- Upper layer of a workbench top: the surface that people work on.
- It lies on a 22 mm board of 1,135 x 695 mm and is joined to it over the whole face inside a 1 mm chamfer round that board's upper edge. Datum: the board's corner, x along 1,135.
- The lower board has 5 mm corner radii, except at (1,135, 0), where it follows a cabinet post of 26 mm radius.
- Seven screw pilots, 3.4 mm, run right through the lower board and must not show.
- Up to 8,000 N (about 815 kg) spread over the top; dropped tools, oil, damp wiping.
- Forearms and hands rest on the edges.
- One per bench, 1,500 a year.

A flat, plain surface that can take knocks and is cheap to shape points to MDF. I take a 15 mm stock board, so only the outline needs machining. With the 22 mm board below, the top is 37 mm thick.

A CNC router cuts the outline to match the lower board: 1,135 x 695 mm, three corners at 5 mm radius and the fourth at 26 mm over the round post. The upper edge is rounded to 3 mm for forearms. The lower edge stays square to meet the joint.

There are no holes. The facing closes the screw pilots in the board below, and no screw head interrupts the surface. Oil and damp would swell bare MDF, so it is sealed, with the glue face masked to 1 mm inside its edge. That last strip lies open over the lower board's chamfer and needs the sealer too.

CAD program (OpenSCAD, mm):

```openscad
// Worktop facing.

$fn = 96;

L = 1135;
W = 695;
CORNER_R = 26;
FACING_T = 15;
EDGE_R = 3;
TIP_R = 5;

// Round post with its top edge rounded over
module post(r, thickness, edge_r) {
    steps = $fn / 4;
    rotate_extrude()
        polygon(concat(
            [[0, 0], [r, 0]],
            [for (i = [0 : steps])
                let (a = 90 * i / steps)
                [r - edge_r + edge_r * cos(a),
                 thickness - edge_r + edge_r * sin(a)]],
            [[0, thickness]]
        ));
}

module board(thickness, edge_r) {
    hull() {
        for (p = [[TIP_R, TIP_R], [TIP_R, W - TIP_R], [L - TIP_R, W - TIP_R]])
            translate(p) post(TIP_R, thickness, edge_r);
        translate([L - CORNER_R, CORNER_R])
            post(CORNER_R, thickness, edge_r);
    }
}

board(FACING_T, EDGE_R);
```
